Between drinks a robot lowers an empty milk pitcher, mouth down, over a fixed water stalk. This head tops the stalk and rinses the pitcher's inside.

- Stalk: upright M8 × 1 male thread, 7 mm long with its relief, above a Ø12.5 shoulder. The shoulder is the datum.
- Water: 2.1 litres a minute, already throttled in the stalk.
- Pitcher: Ø81 inside, centred on the stalk, with a pouring spout at one side, 26.6 mm wide where it leaves the wall 18 mm inside the rim. Its rim stops 5 mm below the datum and its floor 98 mm above.
- Floor, wall and spout must all be wetted without turning the pitcher.
- Comes off by hand tool for descaling; resists milk, hard water and descaler.
- 200 a year.

Stainless 304 bears milk and descaler, and a round part with a thread is a lathe job. Without flats, it is unscrewed with soft-jawed pliers. The head is Ø14 and 22 mm high, tapped M8 × 1 for 9 mm so that the 7 mm stub never bottoms before the head seats.

Nineteen Ø1 holes total 14.9 mm². At 2.1 l/min the water leaves at 2.3 m/s and could rise 0.28 m, so it easily reaches a floor 76 mm above the tip.

One jet points straight up. Twelve leave level, 13 mm above the shoulder and so 18 mm inside the rim, for the lower wall and the spout. Six more slant 35° from upright and strike the wall about 30 mm short of the floor, from where the water spreads into the corner. They are staggered between the level ones.

The thread leaves to chance where the jets point once the head is tight. At the level jets' height the spout takes up only about 38° of the wall. Six jets, 60° apart, would all miss it in more than one fitting in three, and it would then get only what runs down from above. The twelve stand 30° apart, so at least one always enters the spout.

The top edge has a 5 mm round, so the slanted holes start square to the surface and the drill does not wander.

The model, in CadQuery:

```python
"""Spray head. It is screwed down on the stalk with PTFE tape, and comes off for descaling."""

import math
import cadquery as cq

NOZZLE_D = 14
NOZZLE_BORE = 7
NOZZLE_ROUND = 5
NOZZLE_HEAD = 22
NOZZLE_THREAD = 8
HEAD_THREAD_LONG = 9
JET = 1
JET_COUNT = 6
JET_SLANT = 35
JET_LEVEL = 13


def tan(degrees):
    return math.tan(math.radians(degrees))


def evenly(count):
    return [(k + 0.5) * 360 / count for k in range(count)]


def water_way(start, end):
    """A drilled bore with its point."""
    r = NOZZLE_BORE / 2
    return (
        cq.Workplane("XZ")
        .polyline([(0, start), (r, start), (r, end), (0, end + r * tan(20))])
        .close()
        .revolve(360, (0, 0), (0, 1))
    )


def jet_hole(x, z, slant, angle=0):
    """A jet drilled in from (x, z), slanted from the head's axis and turned about it."""
    depth, over = NOZZLE_ROUND + 0.5, 0.1
    out = (math.sin(math.radians(slant)), 0, math.cos(math.radians(slant)))
    return (
        cq.Workplane(cq.Plane(origin=(x, 0, z), xDir=(0, 1, 0), normal=out))
        .workplane(offset=over)
        .circle(JET / 2)
        .extrude(-(depth + over))
        .rotate((0, 0, 0), (0, 0, 1), angle)
    )


def jet_holes():
    """One jet to the pitcher's floor, a ring to its corner, and a level ring to its wall and spout.
    The level ring has twice as many, so that one enters the spout wherever the thread stops."""
    slant = math.radians(JET_SLANT)
    x = NOZZLE_D / 2 - NOZZLE_ROUND + NOZZLE_ROUND * math.sin(slant)
    z = NOZZLE_HEAD - NOZZLE_ROUND + NOZZLE_ROUND * math.cos(slant)
    slanted_jets = [jet_hole(x, z, JET_SLANT, a + 180 / JET_COUNT) for a in evenly(JET_COUNT)]
    level_jets = [jet_hole(NOZZLE_D / 2, JET_LEVEL, 90, a) for a in evenly(2 * JET_COUNT)]
    return [jet_hole(0, NOZZLE_HEAD, 0), *slanted_jets, *level_jets]


def spray_head_blank():
    return (
        cq.Workplane("XY")
        .circle(NOZZLE_D / 2)
        .extrude(NOZZLE_HEAD)
        .faces(">Z")
        .edges()
        .fillet(NOZZLE_ROUND)
        .cut(water_way(0, NOZZLE_HEAD - NOZZLE_ROUND))
        .cut(cq.Workplane("XY").circle(NOZZLE_THREAD / 2).extrude(HEAD_THREAD_LONG))
    )


head = spray_head_blank()
for jet in jet_holes():
    head = head.cut(jet)

result = head
```
